- The pump's water leaves a pool robot through this piece, which must turn the jet to the robot's right: about 3 N of side force steers the machine.
- Flow: about 14 m³/h, arriving from the front along the duct under the lid.
- Datum: floor under the front axle; x rearward, y right, z up, in mm.
- Lid: opening from x = 269, 90 wide, to x = 310, 80 wide, corners 5, and cut 0.15 larger than this all round for play. The lid is 2.5 thick; its outer face is a sphere of 900 radius with its top at x = 95, z = 241.
- Duct below: its walls press upward along the sides and rear of the opening, 4.55 under the lid's outer face; the front is open to the flow. Its rear wall stands from about x = 306.5 to 309, its floor at z = 197.5.
- A 12 mm test finger must not pass.
- Sun and pool water. 60,000 a year.

At 14 m³/h, 3.9 kg/s passes about 2,300 mm² of free area, so roughly 7 N of thrust is available. Turning it by 25 degrees gives the 3 N. Water never follows a louvre fully, so the eight louvres lean 30 degrees. They are 2 mm thick at 9 mm pitch, which leaves 6.7 mm between them and about 10 mm at the right-hand end, too little for the finger. Each shifts about 5 mm sideways over its depth. That still leaves about 2.6 mm of each gap open straight through, where the mould's halves shut, and more at the right-hand end. So the 25 degrees is an estimate: measure the side force on the first grilles.

A flange 3 mm wide and about 2 mm thick lies between lid and duct and holds the grille without screws. The rim fills the lid's opening and stands 0.3 mm proud.

It is moulded in ASA for the sun. Leaning louvres would normally trap the tool, so the parting line zigzags from one louvre to the next, their tips are blunt, and the shut-off faces lean.

The model, in CadQuery:

```python
"""Outlet grille."""

import math
import cadquery as cq

DOWN = (0, 0, -1)
FAR = 420  # beyond every piece
WALL = 2.5
DRAFT = 1
FINE = 0.6  # draft of ribs, bores and deep walls
SHUT_OFF = 3  # the least lean of faces on which a mould's halves shut
CROWN_X, CROWN_Z, CROWN_R = 95, 241, 900
SHELF_Z = 220
OUTLET = [(269, 45), (310, 40)]  # half of it
GRILLE_RIM, GRILLE_FLANGE = 2, 2
LOUVRES, LOUVRE_PITCH, LOUVRE_T, LOUVRE_DEEP, LOUVRE_LEAN = 8, 9, 2, 10, 30  # they lean the jet to the right, which steers the robot
DUCT_Z = 195
DUCT_REAR = 309


def slope(angle):
    return math.tan(math.radians(angle))


def whole(half):
    """A symmetric outline from its right half."""
    return half + [(x, -y) for x, y in reversed(half)]


def taper(length, draft=FINE):
    return length * slope(draft)


def outlet(inset=0):
    """The outlet's rounded outline, moved in by inset."""
    (x0, y0), (x1, y1) = OUTLET
    lean = (y1 - y0) / (x1 - x0)
    half = [(x, y0 + (x - x0) * lean - inset * math.hypot(1, lean)) for x in (x0 + inset, x1 - inset)]
    points = whole(half)
    return cq.Sketch().polygon([*points, points[0]]).vertices().fillet(5 - inset).reset()


def outlet_block(inset=0):
    return cq.Workplane("XY", origin=(0, 0, DUCT_Z)).placeSketch(outlet(inset)).extrude(CROWN_Z - DUCT_Z)


def crown(under=0):
    """The ball whose top is the lid's face."""
    centre = (CROWN_X, 0, CROWN_Z - CROWN_R)
    return cq.Workplane(cq.Plane(origin=centre, xDir=DOWN, normal=(0, 1, 0))).sphere(CROWN_R - under)


def crown_z(x, y):
    return CROWN_Z - CROWN_R + math.sqrt(CROWN_R**2 - (x - CROWN_X) ** 2 - y**2)


def outlet_plane():
    """Across the middle of the outlet: x to the right, y out of the crown, z down the crown to the rear."""
    x = (OUTLET[0][0] + OUTLET[1][0]) / 2
    out = cq.Vector(x - CROWN_X, 0, crown_z(x, 0) - CROWN_Z + CROWN_R)
    return cq.Plane(origin=(x, 0, crown_z(x, 0)), xDir=(0, 1, 0), normal=cq.Vector(0, 1, 0).cross(out))


def outlet_opening(z0, z1, draft=SHUT_OFF):
    """The inside of the grille's rim, widening from z0 to z1."""
    inset = GRILLE_RIM + taper(abs(z0 - SHELF_Z), draft)
    end = outlet(inset - taper(abs(z1 - z0), draft)).moved(cq.Location((0, 0, z1 - z0)))
    return cq.Workplane("XY", origin=(0, 0, z0)).placeSketch(outlet(inset), end).loft(ruled=True)


def louvre_sections():
    """Each louvre in the outlet's plane, from its lower left corner round to the left; both tips are blunt."""
    lean, half, tip = slope(LOUVRE_LEAN), LOUVRE_T / 2 / math.cos(math.radians(LOUVRE_LEAN)), 1.5
    low, high = (tip - LOUVRE_DEEP) * lean - half, half - tip * lean
    section = [(low, -LOUVRE_DEEP), (half - LOUVRE_DEEP * lean, -LOUVRE_DEEP), (high, -tip), (high, 1), (lean - half, 1), (low, tip - LOUVRE_DEEP)]
    return [[(u + 1 + LOUVRE_PITCH * (k - (LOUVRES - 1) / 2), v) for u, v in section] for k in range(LOUVRES)]


def outlet_halves():
    """The opening above and below a line that zigzags from louvre to louvre; each half is drafted toward its own face."""
    line = []
    for _, _, (right, high), _, _, (left, low) in louvre_sections():
        line += [(left, low - 0.2), (left + 0.2, low - 0.2), (left + 0.2 + (high - low + 0.4) * slope(LOUVRE_LEAN), high + 0.2), (right, high + 0.2)]
    points = [(-FAR, line[0][1]), *line, (FAR, line[-1][1]), (FAR, FAR), (-FAR, FAR)]
    over = cq.Workplane(outlet_plane()).polyline(points).close().extrude(60, both=True)
    return outlet_opening(DUCT_Z, CROWN_Z).intersect(over), outlet_opening(CROWN_Z, DUCT_Z, FINE).cut(over)


def make_outlet_grille():
    under = WALL + GRILLE_FLANGE
    blades = cq.Workplane(outlet_plane())
    for section in louvre_sections():
        blades = blades.polyline(section).close()
    blades = blades.extrude(30, both=True)

    flange = outlet_block(-3).intersect(crown(WALL + 0.05))  # lies between lid and duct

    rear = DUCT_REAR - 3.6
    duct_wall = (
        cq.Workplane("XZ")
        .polyline([(rear, DUCT_Z), (FAR, DUCT_Z), (FAR, CROWN_Z), (rear + taper(CROWN_Z - DUCT_Z, DRAFT), CROWN_Z)])
        .close()
        .extrude(FAR, both=True)
    )
    louvres = blades.intersect(outlet_opening(DUCT_Z, CROWN_Z)).cut(duct_wall)  # clear of the duct's rear wall

    grille = outlet_block().union(flange).cut(crown(under))
    for half in outlet_halves():
        grille = grille.cut(half.cut(blades))
    return grille.union(louvres).intersect(crown(-0.3))


result = make_outlet_grille()
```
